Four of these carry the seat of a folding chair on its legs, 400,000 a year in all. Distances from the chair's middle are: an inner seat rail from 186.0 to 189.6 mm, an outer seat wall from 227 to 231.5 mm, both with 16.3 mm bores, and then the leg's socket or guide groove from 232.5 to 244.2 mm, in which the pin's end turns or slides. The leg loads that end with up to 950 N square to the pin; the pin is pushed in from the inner side, has nothing to catch on at its far end, and works dry in the open.

The end stands out from the seat like a stub, with the load centred about 8.5 mm outside the middle of the outer wall. That gives 950 × 8.5 = 8 N·m. A 16 mm shank with a core of about 9 mm has a section modulus of about 357 mm³, so it sees some 23 MPa. Acetal bears about 65 MPa briefly and slides dry in a plastic groove.

Because the far end must stay smooth, the pin holds itself at the inner rail. Its barb stands 3.8 mm from the head and snaps out just behind that 3.6 mm rail. The 25 mm spring tongue lies between the two seat walls. Its slits end about 12 mm short of the outer wall, so the tube is whole where it bends most.

The pin is 57.7 mm long under the head, which puts its tip at 243.6 mm, just clear of the groove's floor. It is injection moulded in a multi-cavity tool.

CAD program (FreeCAD, mm):

```python
"""Seat pin, along z: the head bears at z = 0, which lies 185.9 mm from the chair's middle, and the tip points to -z, outward."""

import math

import FreeCAD as App
import Part
from FreeCAD import Vector

DRAFT = 1
FAR = 800  # reaches past any piece
SEAT_PIN_D = 16
SEAT_PIN_GRIP = 3.8
SEAT_PIN_L = 57.7
HEAD_RIM, HEAD_H = 3.5, 2.5
BARB, BARB_W, TONGUE, SLIT = 1.4, 6.5, 25, 1.2


def closed_wire(points, y=0):
    """A closed outline through (x, z) points, at the given y."""
    corners = [Vector(x, y, z) for x, z in points]
    return Part.makePolygon(corners + corners[:1])


def pin_core(d, length):
    height = length - 0.5
    narrowing = height * math.tan(math.radians(0.5))
    half = 0.23 * d
    flats = Part.Face(Part.makePolygon([
        Vector(-d / 2, -half, -length),
        Vector(-d / 2, half, -length),
        Vector(-d / 2, half - narrowing, -0.5),
        Vector(-d / 2, narrowing - half, -0.5),
        Vector(-d / 2, -half, -length),
    ])).extrude(Vector(d, 0, 0))
    cone = Part.makeCone(0.29 * d, 0.29 * d - narrowing, height, Vector(0, 0, -length))
    # A quarter turn puts the cone's seam where the flats cut it away
    return cone.rotated(Vector(0, 0, 0), Vector(0, 0, 1), 90).common(flats)


def pin_barb(r, catch, width):
    """A ramp toward -z and a flat shoulder at the depth catch, on the -y side of a pin."""
    side = Part.makeBox(width + 1, FAR, FAR, Vector(-(width + 1) / 2, -FAR, -FAR / 2))
    profile = closed_wire(
        [(r - 1, -catch), (r - 1, -catch - 5), (r - 0.2, -catch - 5), (r + BARB, -catch - 1), (r + BARB, -catch)]
    )
    ring = Part.Face(profile).revolve(Vector(0, 0, 0), Vector(0, 0, 1), 360)
    return ring.common(side)


def slit_outline(catch, tongue, inset):
    """The slit around three sides of the tongue, drawn in by inset."""
    outer = (BARB_W + SLIT) / 2 + (SLIT + 0.4) / 2 - inset
    inner = (BARB_W + SLIT) / 2 - (SLIT + 0.4) / 2 + inset
    top, shoulder, bottom = 2 - catch - inset, inset - catch, inset - catch - tongue
    return [
        (-outer, bottom), (-outer, top), (outer, top), (outer, bottom),
        (inner, bottom), (inner, shoulder), (-inner, shoulder), (-inner, bottom),
    ]


d = SEAT_PIN_D
catch = SEAT_PIN_GRIP
length = SEAT_PIN_L
tongue = TONGUE

r = d / 2
slits = Part.makeLoft(
    [
        closed_wire(slit_outline(catch, tongue, 0), -d),
        closed_wire(slit_outline(catch, tongue, d * math.tan(math.radians(DRAFT))), 0),
    ],
    True,  # solid
    True,  # ruled
)

# The domed head is level at the axis and comes down to a rim 1 high
rim = r + HEAD_RIM
dome_r = (rim**2 + (HEAD_H - 1) ** 2) / (2 * (HEAD_H - 1))
dome_mid = Vector(rim / 2, 0, HEAD_H - dome_r + math.sqrt(dome_r**2 - (rim / 2) ** 2))

corners = [
    Vector(x, 0, z)
    for x, z in [(0, HEAD_H), (0, -length), (r - 0.8, -length), (r, 0.8 - length), (r, 0), (rim, 0), (rim, 1)]
]
dome = Part.Arc(corners[-1], dome_mid, corners[0]).toShape()
profile = Part.Wire(Part.makePolygon(corners).Edges + [dome])

pin = Part.Face(profile).revolve(Vector(0, 0, 0), Vector(0, 0, 1), 360)
pin = pin.fuse(pin_barb(r, catch, BARB_W))
pin = pin.cut(slits)
pin = pin.cut(pin_core(d, length))

result = pin
Part.show(result)
```
